- Horizontal plate that ties a grapple's swivel housing to its head.
- Datum: swivel axis; angles from x.
- A housing tube of 139.7 mm outside diameter passes through the centre.
- A drum of 254 mm outside diameter and 6.35 mm wall stands on top.
- Five pairs of 7.94 mm cheeks meet the underside. Each pair is 111 mm apart inside, centred on -90° and every 72° from there, and starts 95 mm out along its centreline.
- Two hoses pass at radius 93 mm, at -72° and 90°. Their nuts are 25.4 mm across corners.
- Worst load: 9.2 kN m tilting the housing.
- Rain gets into the drum and must drain.
- 60 needed a year.

The tilting moment sets the thickness. It enters round the housing and leaves through cheeks whose nearest corners are about 110 mm from the axis, so a ring some 40 mm wide has to bend. I estimate 200 MPa in 19.05 mm plate, to be confirmed by test. Stress rises with the inverse square of thickness, so 12.7 mm would see 450 MPa, and S355 yields at 355.

The disc is laser-cut to the drum's 254 mm. Its 140 mm centre hole leaves 0.3 mm for the housing, which can then be welded from both faces. The hose holes are 28 mm, so a 25.4 mm nut passes with its hose already crimped on.

An 8 mm drain lies at radius 88 mm and 162°, midway between two pairs of cheeks. It is smaller than the plate is thick, so it is drilled.

The part in OpenSCAD (millimetres):

```openscad
// Deck. The drum's bottom: it is welded round the bearing housing from both sides, and carries the cheeks.

$fn = 192;

T19 = 19.05;
DRUM_D = 254;
DECK_T = T19;  // 200 MPa under the swivel's greatest moment
HOSE_SLOTS = [[-72, 27], [87, 48]];  // direction, depth of the drum's notch
HOSE_HOLE_D = 28;  // passes a hose's swivel nut
HOSE_HOLE_R = 93;
HOSE_HOLE_ANGLES = [HOSE_SLOTS[0][0], 90];
DRAIN_D = 8;  // lets rain out of the drum
DRAIN_R = 88;
DRAIN_ANGLE = 162;
DECK_HOLE = 140;

function polar(radius, angle) = radius * [cos(angle), sin(angle)];

DRAIN = polar(DRAIN_R, DRAIN_ANGLE);

module deck() {
    linear_extrude(DECK_T)
        difference() {
            circle(d = DRUM_D);
            circle(d = DECK_HOLE);
            for (angle = HOSE_HOLE_ANGLES)
                translate(polar(HOSE_HOLE_R, angle))
                    circle(d = HOSE_HOLE_D);
            translate(DRAIN)
                circle(d = DRAIN_D);
        }
}

deck();
```
